A robot's gripper bolts to this rotating spindle, which is driven through a universal joint and carried by one bearing. Measure downwards from the joint's middle.

- The joint's yoke has a Ø15 bore from 24 to 41 mm, crossed by a Ø5 spring pin at 31 mm. Its Ø29 nose ends at 41.
- The bearing, 25 × 41 × 8, lies from 41 to 49 mm. Its inner ring must be held between nose and spindle.
- The housing's lip, with a Ø36 bore, ends at 51. Below it is a Ø42 recess down to 58.
- The gripper's face is at 66, to ISO 9409-1-31.5-4-M5: Ø40, a Ø20 recess, four M5 on Ø31.5 and a Ø5 pin hole on the same circle, in line with the spring pin.

It passes 16 Nm, reversing, and carries 3 kg. Grippers are changed often. No chips or screws may reach the bearing. 200 a year.

Grippers come and go, so the threads need something harder than aluminium. I turn the spindle from 303 stainless, which cuts well and needs no coating.

From the top it steps from Ø14.98 for the yoke to Ø25.01, a light press fit for the bearing, and then to a Ø29 shoulder. Yoke nose and shoulder close up the inner ring between them. The spindle starts 0.5 mm below the end of the yoke's bore.

The weakest place is the pin hole. With Ø5 through Ø15, the torsion there is 16,000/475 = 34 MPa before the local peak at the hole's edge, which is modest.

The flange is Ø40 × 14 mm and starts 1 mm under the housing's lip, so 6 mm of it hides in the recess. That thickness lets the M5 holes, threaded 10 mm deep, stay blind, and nothing gets through to the bearing. The pin hole is 8 mm deep and the centre recess 4 mm.

The model, in build123d:

```python
"""Tool flange. The spindle with its flange to ISO 9409-1-31.5-4-M5.

z = 0 is the joint's middle, and +Z points down, toward the gripper.
"""

import math
from build123d import *

LOWER_JOINT_RISE = 46  # the joint's middle, over the plane from which LIP_Z and BEARING_TOP are measured upwards
PITCH = {3: 0.5, 4: 0.7, 5: 0.8, 6: 1, 7: 0.75, 8: 1.25, 10: 1.5, 12: 1.75, 20: 1.5, 25: 1.5}
TAP_DRILL = {3: 2.5, 4: 3.3, 5: 4.2, 6: 5, 8: 6.8, 10: 8.5, 12: 10.2, 20: 18.5, 25: 23.5}
DRILL_ANGLE = 140
LEAD_IN = 0.5
BEARING_BORE = 25
BEARING_WIDTH = 8
ABUTMENT = 29
BEARING_LIP = 2
BEARING_PRESS = 0.01  # on the spindle
TOOL_DROP = 20
TOOL_FLANGE_THICK, TOOL_FLANGE_GAP, TOOL_TAP, TOOL_PIN_DEPTH = 14, 1, 10, 8  # the flange is let into the housing, and its holes are blind
LIP_Z = TOOL_FLANGE_THICK + TOOL_FLANGE_GAP - TOOL_DROP
BEARING_TOP = LIP_Z + BEARING_LIP + BEARING_WIDTH
TOOL_FLANGE, TOOL_PCD, TOOL_RECESS, TOOL_RECESS_DEPTH, TOOL_PIN = 40, 31.5, 20, 4, 5  # ISO 9409-1-31.5-4-M5
YOKE_D = 44
YOKE_NOSE = LOWER_JOINT_RISE - BEARING_TOP
YOKE_PIN = 5
YOKE_PIN_Z = 31
YOKE_BORE = 15
SHAFT_END_Z = 24.5


def sin(a):
    return math.sin(math.radians(a))


def cos(a):
    return math.cos(math.radians(a))


def tan(a):
    return math.tan(math.radians(a))


def polar(r, a):
    return (r * cos(a), r * sin(a))


def ring(d, count, start=0):
    """Points on a pitch circle."""
    return [polar(d / 2, start + 360 * k / count) for k in range(count)]


def half_section(points):
    """A closed outline of (radius, z) points, to be revolved about Z."""
    return Face(Wire.make_polygon([(r, 0, z) for r, z in points]))


def revolved(points):
    return Solid.revolve(half_section(points), 360, Axis.Z)


def point_length(d):
    return d / 2 / tan(DRILL_ANGLE / 2)


def tap_drill_depth(m, depth):
    return depth + math.ceil(3 * PITCH[m])


def tap_drill_short(m, depth):
    """The least that a bottoming tap needs."""
    return depth + 2 * PITCH[m]


def tapped(m, depth, drill_depth=tap_drill_depth):
    """A blind tapped hole from z = 0 toward -Z."""
    core, floor = TAP_DRILL[m] / 2, drill_depth(m, depth)
    return revolved([(0, 0), (m / 2, 0), (m / 2, -depth), (core, -depth), (core, -floor), (0, -floor - point_length(2 * core))])


def through(d, depth):
    return revolved([(0, 0), (d / 2, 0), (d / 2, -depth), (0, -depth)])


def seat(d, depth):
    """A flat-bottomed bore from z = 0 toward -Z, with its lead-in."""
    return revolved([(0, 0), (d / 2 + LEAD_IN, 0), (d / 2, -LEAD_IN), (d / 2, -depth), (0, -depth)])


def holes(tool, points, z=0, plane=Plane.XY):
    """Cuts the tool from the part being built, at each point of the plane."""
    add([plane.location * Pos(x, y, z) * tool for x, y in points], mode=Mode.SUBTRACT)


CENTRE = [(0, 0)]
SPINDLE_STEP, SPINDLE_SHOULDER, SPINDLE_SEAT = YOKE_NOSE + LEAD_IN, YOKE_NOSE + BEARING_WIDTH, (BEARING_BORE + BEARING_PRESS) / 2
SPINDLE_NOSE = [(YOKE_BORE / 2 - 0.51, SHAFT_END_Z), (YOKE_BORE / 2 - 0.01, SHAFT_END_Z + LEAD_IN), (YOKE_BORE / 2 - 0.01, SPINDLE_STEP), (SPINDLE_SEAT - LEAD_IN, SPINDLE_STEP),
                (SPINDLE_SEAT, SPINDLE_STEP + LEAD_IN), (SPINDLE_SEAT, SPINDLE_SHOULDER), (ABUTMENT / 2, SPINDLE_SHOULDER)]
TOOL_FACE = LOWER_JOINT_RISE + TOOL_DROP
SPINDLE_PROFILE = [*SPINDLE_NOSE, (ABUTMENT / 2, TOOL_FACE - TOOL_FLANGE_THICK), (TOOL_FLANGE / 2, TOOL_FACE - TOOL_FLANGE_THICK),
                   (TOOL_FLANGE / 2, TOOL_FACE - LEAD_IN), (TOOL_FLANGE / 2 - LEAD_IN, TOOL_FACE)]
TOOL_SCREWS, TOOL_PIN_AT = ring(TOOL_PCD, 4, 45), (TOOL_PCD / 2, 0)


def cross_pin_hole():
    holes(through(YOKE_PIN, YOKE_D + 2), [(0, YOKE_PIN_Z)], YOKE_D / 2 + 1, Plane.YZ)


with BuildPart() as spindle:
    revolve(half_section([(0, SHAFT_END_Z), *SPINDLE_PROFILE, (0, TOOL_FACE)]), Axis.Z)
    holes(seat(TOOL_RECESS, TOOL_RECESS_DEPTH), CENTRE, TOOL_FACE)
    holes(tapped(5, TOOL_TAP, tap_drill_short), TOOL_SCREWS, TOOL_FACE)
    holes(seat(TOOL_PIN, TOOL_PIN_DEPTH), [TOOL_PIN_AT], TOOL_FACE)
    cross_pin_hole()

result = spindle.part
```
